- Hinge pin for the two long walls of a folding grill, 30,000 a year.
- Datum: the middle of the hinge axis.
- It passes through four pairs of lugs, at 35 and 100 mm either side of the middle. Each lug is 0.8 mm stainless sheet with a 4.2 mm hole. The outermost lug faces are 101 mm from the middle.
- The walls' sheets pass 8.2 mm from the axis in every position, so nothing on it may be thicker than that allows.
- The walls turn 64° on it, by hand, a few times a week in season.
- Load: at most 100 N across it.
- It goes in when the two walls already stand together, from one end only, and must never work loose. Ash and rain reach it.

The holes settle the diameter: 4 mm wire turns in 4.2 mm with 0.2 mm of play. Strength doesn't matter here, since 100 N over a 12.6 mm² section is 8 MPa in shear.

What remains is how to keep it in. A cold-formed head, 7 mm across and 1.5 mm thick, stops one end. It is less than two wire diameters wide, so it can be upset from the wire itself. The other end is plain and takes a bought push-on washer for a 4 mm shaft, which needs no groove or thread. The rod runs 6 mm past the washer's seat so that the washer has full grip. With an outside diameter of 11.5 mm, the washer also stays clear of sheets 8.2 mm from the axis.

Under the head the rod is 208 mm long, which leaves about 0.15 mm between the lugs and the head. It is 304 wire, straightened, cut, headed and tumbled.

The model, in OpenSCAD:

```openscad
// Hinge rod.

$fn = 96;

T = 0.8;
LUG_XS = [100, 35];
LUG_PLAY = 0.3;
ROD_D = 4;
ROD_HEAD_D = 7;
ROD_HEAD_H = 1.5;
ROD_OVER = 6;
LUG_SHIFT = (T + LUG_PLAY) / 2;
ROD_X = LUG_XS[0] + LUG_SHIFT + T / 2 + LUG_PLAY / 2;  // head and push-on washer, from the middle
eps = 0.01;

module head() {
    translate([ROD_X, 0, 0])
        rotate([0, 90, 0])
            cylinder(d = ROD_HEAD_D, h = ROD_HEAD_H);
}

module rod() {
    union() {
        translate([-ROD_X - ROD_OVER, 0, 0])
            rotate([0, 90, 0])
                cylinder(d = ROD_D, h = 2 * ROD_X + ROD_OVER + eps);
        head();
    }
}

rod();
```
